This is the lower half of a telescopic pull rod between a vibraphone's pedal and its damper. Heights are along the rod, from the pedal pin's axis. The part stands on a steel block whose top is at 7 mm. A 6 mm steel rod enters it from above, reaching down to 210 mm at the lowest playing height and 289 mm at the highest. A steel clamp collar, 36 mm long and bored 6.3 mm, is welded on top and must grip the rod fully at both settings. The pull is up to 250 N. It is used indoors, near the player's feet; 300 a year.

At the highest setting the rod's end is 289 mm up, so the collar must sit above that. A tube 345 mm long puts the collar's foot at 352 mm. The rod then reaches 63 mm below the collar at the highest setting and 142 mm at the lowest, so it stays well guided.

The tube is 10 mm outside with a 1.5 mm wall. Its 7 mm bore gives the 6 mm rod 0.5 mm a side, which is free enough for a coated tube; the collar's closer bore does the guiding. The section is 40 mm², so 250 N makes only about 6 MPa. The wall is chosen for welding and knocks, not for the pull.

Mild steel tube is sawn square, welded to the block and the collar, and powder-coated black.

CAD program (OpenSCAD, mm):

```openscad
// Rod tube. Its foot is at z = 0, 7 mm above the pedal pin's axis; z runs up the rod.

$fn = 96;

ROD_TUBE_D = 10;
ROD_TUBE_L = 345;
STAY_WALL = 1.5;

eps = 0.01;

module rod_tube(d, wall, length) {
    difference() {
        cylinder(d = d, h = length);
        translate([0, 0, -eps])
            cylinder(d = d - 2 * wall, h = length + 2 * eps);
    }
}

rod_tube(d = ROD_TUBE_D, wall = STAY_WALL, length = ROD_TUBE_L);
```
